Two nylon levers cross like scissors and need a permanent pivot. Datum is the front face of the upper lever.

Each lever is 10 mm thick there, with a 6.2 mm hole. Behind them sits a disc spring, 6.2 × 12.5 × 0.35 mm, which gives its 125 N when held at 0.55 mm height, and behind that a washer, 4.3 × 12 × 1 mm. The pivot must hold this stack at that height for good, and the levers must still swing freely through about 53°.

A hard squeeze loads it with 630 N across, at the joint between the levers. Keep within 3 mm in front of the datum and 25 mm behind it. It is fitted on the bench with a small press, 100,000 times a year.

If the tail were simply squeezed against the stack, the spring's height would depend on the operator. A shoulder settles it: the 6.08 mm shank is 20.55 mm long, which is two levers plus the spring's 0.55 mm, and the washer seats on its end.

The shank has 0.12 mm of play in the holes and carries 630 / 29 = 22 MPa in shear, so soft C10C steel is strong enough. That softness is wanted for cold heading and for rolling the tail.

The tail is 4.2 mm across to pass the washer, and hollow, with a 2.6 mm bore. Its 0.8 mm wall rolls outward to 6.4 mm over the washer at low force. In front, a domed head of 10.5 mm spreads the spring's pull on the nylon and stands only 2.2 mm high; the rolled end reaches 22.55 mm behind the datum. Nickel plating keeps off rust.

CAD program (CadQuery, mm):

```python
"""Rivet. As set: the hollow tail is rolled over the washer."""

import math

import cadquery as cq

JAW_Z = 10
PIVOT_HOLE = 6.2
HEAD_D, HEAD_H, HEAD_RIM = 10.5, 2.2, 0.5
SHANK_D, TAIL_D, TAIL_BORE, TAIL_DEPTH = PIVOT_HOLE - 0.12, 4.2, 2.6, 1
WASHER_T = 1
CURL_D = 6.4
CURL_H = 1
CURL_R_OUT, CURL_R_IN = 0.8, 0.9
DISC_GAP = 0.55
GRIP = 2 * JAW_Z + DISC_GAP

under = -GRIP - WASHER_T

# the dome is level at the axis
dome_h = HEAD_H - HEAD_RIM
dome_r = ((HEAD_D / 2) ** 2 + dome_h**2) / (2 * dome_h)
half_angle = math.asin(HEAD_D / 2 / dome_r) / 2
dome_mid = (dome_r * math.sin(half_angle), HEAD_H - dome_r * (1 - math.cos(half_angle)))

rivet = (
    cq.Workplane("XZ")
    .moveTo(0, HEAD_H)
    .threePointArc(dome_mid, (HEAD_D / 2, HEAD_RIM))
    .lineTo(HEAD_D / 2, 0)
    .lineTo(SHANK_D / 2, 0)
    .lineTo(SHANK_D / 2, -GRIP)
    .lineTo(TAIL_D / 2, -GRIP)
    .lineTo(TAIL_D / 2, under)
    .lineTo(CURL_D / 2, under)
    .lineTo(CURL_D / 2, under - CURL_H + CURL_R_OUT)
    .tangentArcPoint((-CURL_R_OUT, -CURL_R_OUT))
    .lineTo(TAIL_BORE / 2 + CURL_R_IN, under - CURL_H)
    .tangentArcPoint((-CURL_R_IN, CURL_R_IN))
    .lineTo(TAIL_BORE / 2, under + TAIL_DEPTH)
    .lineTo(0, under + TAIL_DEPTH + 0.5)
    .close()
    .revolve(360, (0, 0, 0), (0, 1, 0))
)

result = rivet
```
